This is the left wing of a foam survey airplane of 1,300 mm span; it comes off for transport. x is from the aircraft's centre plane, y aft of the front joiner's axis.

- Root: meets a fuselage stub at x = 70, reaching from y = −75 to 165, 27.7 mm thick.
- Front joiner: 10 mm tube, ending at x = 193. A 7.8 x 442 mm spar starts at x = 73 inside its bore.
- Rear joiner: at y = 95, 1.5 mm lower, in a 6 x 297 mm tube from x = 70.5.
- A joiner clamp, 22 x 37 mm, sits at x = 90, reached from below.
- Roll control: ±20°, by a servo of 22.8 x 12.2 mm on its side, a rod and a 16 x 12 mm horn, screwed from below into a backplate of the same size on the aileron's top by two screws 9.5 mm apart. Its lead leaves the root at y = 51.
- A separate cover may close the underside.
- Lift: 54 N, acting at x = 294.
- Body at most 250 g without fittings; low cost; 10,000 a year.

Steam-moulded bead foam gives the curved shape in one shot. At 0.15 g/cm³, though, a solid body of about 2.1 litres would weigh some 315 g, over the limit. So I core it from below: a 3 mm upper skin, 3.5 mm ribs at x = 200, 310, 420 and 520, and a recess for the cover.

The tubes carry the 54 N. They lie in grooves that open downward, so they can be glued in from below, and where the foam is cored the beds keep 3.2 mm walls. The clamp, servo and lead have pockets from the same side.

The chord stays 240 mm to x = 180; beyond it the leading edge curves back to a raised tip at x = 650.

The aileron, from x = 260 to 500, is part of the moulding. It bends on a 1.2 mm web, which saves the cost of hinges. The groove below opens 29°, more than the 20° throw, and 2 mm gaps free its ends.

CAD program (build123d, mm):

```python
"""Left wing. x is from the aircraft's centre plane, y aft from its nose, z up from the bottom of its wheel.
The front joiner's axis lies at y = 375, z = 161, so take 375 from y here to get the brief's y."""

import math
from functools import cache
from build123d import *

DRAFT = 1.5  # on grooves, end gaps and open pockets
SEAT_DRAFT = 1  # on glue seats and the cored bays
LEAN = math.tan(math.radians(DRAFT))
ROOT_R = 0.5  # added to the bores for the bosses of the horn's backplate
SKIN = 3
BOTH = (1, -1)
WING_LE, CHORD, WING_Z, ROOT_X = 300, 240, 158, 70
AEROFOIL = [
    (0, 0, 0), (1.5, 3.1, -2.2), (7, 7.3, -4.4), (16, 11.6, -5.9), (30, 15.4, -7.3), (54, 18.6, -8.2),
    (81, 19.5, -8.2), (110, 18.4, -7.6), (145, 15.4, -6.6), (180, 10.8, -5.5), (210, 5.8, -4.7), (CHORD, 0, -4),
]
WING = [  # station, leading edge, trailing edge, and how far each is raised
    (ROOT_X, 300, 540, 0, 0),
    (180, 300, 540, 0, 0),
    (260, 305, 540, -1, 0),
    (350, 314, 540, -2, 0),
    (430, 328, 540, -3, 0.5),
    (500, 345, 540, -4, 1),
    (560, 369, 539, -4, 3),
    (603, 394, 536, -3, 7),
    (630, 421, 529, 0, 10),
    (644, 450, 519, 5, 12),
    (650, 478, 506, 10, 13),
]
SPAR_Y, SPAR_Z, REAR_Y, REAR_Z = 375, 161, 470, 159.5
JOINER_D = 10
JOINER_LONG = 386
REAR_LONG = 735
SPAR_D, SPAR_LONG, SPAR_X = 7.8, 442, 73
TUBE_D = 6
COVER = [  # closes the wing from below, round clamp, lead and servo
    (75, 311), (180, 311), (260, 316), (350, 325), (430, 339), (500, 356), (560, 380), (606, 408), (606, 497), (75, 497),
    (75, 440), (104, 440), (104, 429), (309, 429), (309, 463), (353, 463), (353, 423), (104, 423), (104, 354), (75, 354),
]
COVER_LEDGE, COVER_RIDGE, RIB, RIB_X, BED_WALL = 3, 7, 3.5, (200, 310, 420, 520), 3.2  # the beds of spar and tube have walls
CLAMP_X = 90
CLAMP_LONG = 22
CLAMP_WIDE = 37
CLAMP_HIGH = 8
LEAD_Y, LEAD_Z, LEAD_WIDE = 426, 158, 3.5  # the servo lead's groove
AILERON_X, AILERON_Y, AILERON_Z, AILERON_HORN_X = (260, 500), 504, 163.5, 350
WEB, GROOVE_ANGLE, END_GAP = 1.2, 14, 2  # the hinge is a web of the foam
AILERON = dict(ends=[x - AILERON_HORN_X for x in AILERON_X], throw=20, reach=65, servo=-6, seats=(-3, -7.5))
HORN_Y = 12
HORN_WIDE = 16
HORN_LONG = 12
HORN_SCREWS = 9.5
HORN_SQUEEZE = 0.4
BACK_BOSS_D = 4.4
WIRE_BEND = 2.7
SERVO_LONG, SERVO_WIDE, SERVO_UP, SERVO_DOWN, SERVO_AXIS = 22.8, 12.2, 6.8, 15.9, 6.1
SERVO_EARS = 32.3
SERVO_EAR = 2.5
SERVO_LEAD = -12
ARM_Z = 14
ARM_LAND = 1
ROD_SIDE = ARM_LAND / 2 + WIRE_BEND  # from the arm's middle to the pushrod
SERVO_X = -ARM_Z - ROD_SIDE


def outline(points, radius=0):
    with BuildSketch() as sketch:
        Polygon(*points, align=None)
        if radius:
            fillet(sketch.vertices(), radius)
    face = sketch.face()
    return face if face.normal_at().Z > 0 else -face


def slab(u0, u1, v0, v1, radius=0):
    return outline([(u0, v0), (u1, v0), (u1, v1), (u0, v1)], radius)


def disc(u, v, diameter):
    with BuildSketch() as sketch:
        with Locations((u, v)):
            Circle(diameter / 2)
    return sketch.face()


def drawn(face, wide, narrow, plane=Plane.YZ, draft=DRAFT, true=None):
    """A body along the plane's normal that tapers from wide to narrow; it has the face's size at true, or at narrow."""
    grow = abs((narrow if true is None else true) - wide) * math.tan(math.radians(draft))
    mouth = Face(face.outer_wire().offset_2d(grow, Kind.INTERSECTION)) if grow and draft else face
    mouth = mouth if mouth.normal_at().Z > 0 else -mouth
    with BuildPart() as body:
        extrude(mouth, abs(narrow - wide), taper=draft)
        if narrow < wide:
            mirror(about=Plane.XY, mode=Mode.REPLACE)
    return plane.offset(wide).location * body.solid()


def groove(start, end, diameter, deep=25):
    """A round-topped channel about the line from start to end, open downward."""
    way = Vector(end) - Vector(start)
    r, flare = diameter / 2, deep * LEAN
    with BuildPart() as body:
        with BuildSketch(Plane(start, x_dir=Vector(0, 0, 1).cross(way), z_dir=way)):
            with BuildLine():
                ThreePointArc((r, 0), (0, r), (-r, 0))
                Polyline((-r, 0), (-r - flare, -deep), (r + flare, -deep), (r, 0))
            make_face()
        extrude(amount=way.length)
    return body.solid()


def between(rows, count, weight=1.0):
    """Rows at even steps, on curves that pass through the given ones and never overshoot them."""
    steps = [math.hypot(b[0] - a[0], weight * max(abs(v - u) for u, v in zip(a[1:4], b[1:4]))) for a, b in zip(rows, rows[1:])]
    rates = [[(v - u) / h for u, v in zip(a, b)] for a, b, h in zip(rows, rows[1:], steps)]
    inner = [[2 * p * q / (p + q) if p * q > 0 else 0 for p, q in zip(a, b)] for a, b in zip(rates, rates[1:])]
    slopes, out = [rates[0], *inner, rates[-1]], []
    for i in range(count):
        s, k = i * sum(steps) / (count - 1), 0
        while k < len(steps) - 1 and s > steps[k]:
            s, k = s - steps[k], k + 1
        t, h = s / steps[k], steps[k]
        out.append(tuple(
            (1 + 2 * t) * (1 - t) ** 2 * a + t * (1 - t) ** 2 * h * p + t * t * (3 - 2 * t) * b + t * t * (t - 1) * h * q
            for a, b, p, q in zip(rows[k], rows[k + 1], slopes[k], slopes[k + 1])))
    return out


def foil_wire(upper, lower):
    """One curve from the trailing edge round the nose and back, closed by the blunt edge."""
    line = upper[::-1] + lower[1:]
    return Wire([Edge.make_spline(line, parameters=list(range(len(line)))), Edge.make_line(line[-1], line[0])])


def wing_wire(x, front, rear, front_lift, rear_lift):
    size, edge = (rear - front) / CHORD, AEROFOIL[-1][2] / 2

    def point(y, z, side):
        line = front_lift + (rear_lift + edge - front_lift) * y / CHORD
        blunt = side * 1.5 * (1 - size) * min(y / 16, 1)
        return Vector(x, front + y * size, WING_Z + line + (z - edge * y / CHORD) * size + blunt)

    return foil_wire([point(y, z, 1) for y, z, _ in AEROFOIL], [point(y, z, -1) for y, _, z in AEROFOIL])


AILERON["at"] = Location((AILERON_HORN_X, AILERON_Y, AILERON_Z))


def surface_pockets(link, through):
    """Hinge grooves, end gaps, horn seats and servo pocket of one control surface: those from above, those from below."""
    (inner, outer), (top, bottom), y, z = link["ends"], link["seats"], -link["reach"], link["servo"]
    flare, low, half = 16 * math.tan(math.radians(GROOVE_ANGLE)), -22, WEB / 2
    roof = z + SERVO_WIDE / 2 + 3 * through
    plate_seat, horn_seat = (slab(-HORN_WIDE / 2 - 0.3, HORN_WIDE / 2 + 0.3, start, HORN_Y + HORN_LONG / 2 + 0.3, 2) for start in (HORN_Y - HORN_LONG / 2 - 0.3, -0.5))
    front, rear, ear = y - SERVO_AXIS, y - SERVO_AXIS + SERVO_LONG, (SERVO_EARS - SERVO_LONG) / 2 + 0.3
    case, boss, arm = SERVO_X - SERVO_DOWN, SERVO_X + SERVO_UP, SERVO_X + ARM_Z + 3
    pocket = [
        (case, front), (SERVO_X, front), (SERVO_X, front - ear), (SERVO_X + SERVO_EAR + 0.3, front - ear), (SERVO_X + SERVO_EAR + 0.3, front),
        (arm, front), (arm, y + 7), (boss + 4.5, y + 7), (boss + 4.5, y + 10), (boss, y + 10), (boss, rear),
        (SERVO_X + SERVO_EAR + 0.3, rear), (SERVO_X + SERVO_EAR + 0.3, rear + ear), (SERVO_X, rear + ear), (SERVO_X, rear), (case, rear),
    ]
    above = [
        drawn(outline([(-half, half), (half, half), (half + 2, 4), (-half - 2, 4)]), inner, outer, draft=0),
        drawn(plate_seat, top + 7, top + HORN_SQUEEZE, Plane.XY),
        *(drawn(disc(x * HORN_SCREWS / 2, HORN_Y, BACK_BOSS_D + ROOT_R), top + 2, bottom, Plane.XY, draft=0) for x in BOTH),
    ]
    below = [
        drawn(outline([(-half, -half), (-half - flare, -16), (half + flare, -16), (half, -half)]), inner, outer, draft=0),
        *(drawn(slab(x - END_GAP / 2, x + END_GAP / 2, -2, 46), low, 6, Plane.XY, true=0) for x in (inner, outer)),
        drawn(horn_seat, low, bottom, Plane.XY),
        drawn(outline(pocket), low, roof, Plane.XY, SEAT_DRAFT, true=z),
        drawn(slab(boss + 4, arm + 0.5, y - 9, y + 7), low, z, Plane.XY),  # the arm's swing
        drawn(slab(SERVO_X + SERVO_LEAD - 7, SERVO_X + SERVO_LEAD + 2, front - 8.5, front + 1), low, z + 2, Plane.XY),
    ]
    return above, below


@cache
def wing_skin():
    return Solid.make_loft([wing_wire(*row) for row in between(WING, 30, 1.5)])


def cover_plan(inset):
    plan = outline(COVER)
    return Face(plan.outer_wire().offset_2d(-inset, Kind.INTERSECTION)) if inset else plan


def cover_room(inset):
    """The recess that the cover fills, with its ridge under the spar."""
    with BuildPart() as room:
        add(drawn(cover_plan(inset), 140, SPAR_Z + 2, Plane.XY, SEAT_DRAFT, true=152))
        add(Pos(0, 0, SKIN) * wing_skin(), mode=Mode.SUBTRACT)
        ridge = slab(CLAMP_X + CLAMP_LONG, SPAR_X + SPAR_LONG - 5, SPAR_Y - COVER_RIDGE / 2 + inset, SPAR_Y + COVER_RIDGE / 2 - inset)
        add(drawn(ridge, 145, SPAR_Z - JOINER_D / 2 - 0.1, Plane.XY, SEAT_DRAFT))
    return room.solid()


def wing_hollows():
    """The bays between spar, rear tube and ribs."""
    with BuildSketch() as bays:
        add(cover_plan(COVER_LEDGE))
        beds = ((RIB_X[0], SPAR_Y, JOINER_D + 1), (RIB_X[-1], SPAR_Y, SPAR_D), (REAR_LONG / 2 + RIB, REAR_Y, TUBE_D))
        add([slab(0, end, y - d / 2 - BED_WALL, y + d / 2 + BED_WALL) for end, y, d in beds], mode=Mode.SUBTRACT)
        add([slab(x - RIB / 2, x + RIB / 2, WING_LE, WING_LE + CHORD) for x in RIB_X], mode=Mode.SUBTRACT)
    with BuildPart() as hollows:
        add([drawn(bay, 143, 178, Plane.XY, SEAT_DRAFT, true=158) for bay in bays.faces() if bay.area > 400])
        add(Pos(0, 0, -SKIN) * wing_skin(), mode=Mode.INTERSECT)
    return hollows.solids()


@cache
def wing_pockets():
    """All the wing's pockets: those cut from above, then those cut from below."""
    above, below = ([AILERON["at"] * body for body in side] for side in surface_pockets(AILERON, False))
    root, lead = ROOT_X - 3, AILERON_HORN_X + SERVO_X + SERVO_LEAD - 4
    clamp = slab(CLAMP_X - CLAMP_LONG / 2, CLAMP_X + CLAMP_LONG / 2, SPAR_Y - CLAMP_WIDE / 2, SPAR_Y + CLAMP_WIDE / 2, 2)
    return above, below + [
        groove((root, SPAR_Y, SPAR_Z), (JOINER_LONG / 2 + 2, SPAR_Y, SPAR_Z), JOINER_D + 0.2),
        groove((JOINER_LONG / 2, SPAR_Y, SPAR_Z), (SPAR_X + SPAR_LONG + 1, SPAR_Y, SPAR_Z), SPAR_D),
        groove((root, REAR_Y, REAR_Z), (REAR_LONG / 2 + 0.2, REAR_Y, REAR_Z), TUBE_D, 20),
        groove((ROOT_X + 10, LEAD_Y, LEAD_Z - 0.5), (lead, LEAD_Y, LEAD_Z - 0.5), LEAD_WIDE, 20),
        drawn(slab(root, ROOT_X + 30, LEAD_Y - 10, LEAD_Y + 10), 140, LEAD_Z + 8, Plane.XY),  # for fingers on the servo's plug
        drawn(clamp, 140, SPAR_Z + CLAMP_HIGH, Plane.XY, SEAT_DRAFT),
        cover_room(0),
        *wing_hollows(),
    ]


@cache
def make_left_wing():
    above, below = wing_pockets()
    with BuildPart() as wing:
        add(wing_skin())
        add(above + below, mode=Mode.SUBTRACT)
    return wing.part


result = make_left_wing()
```
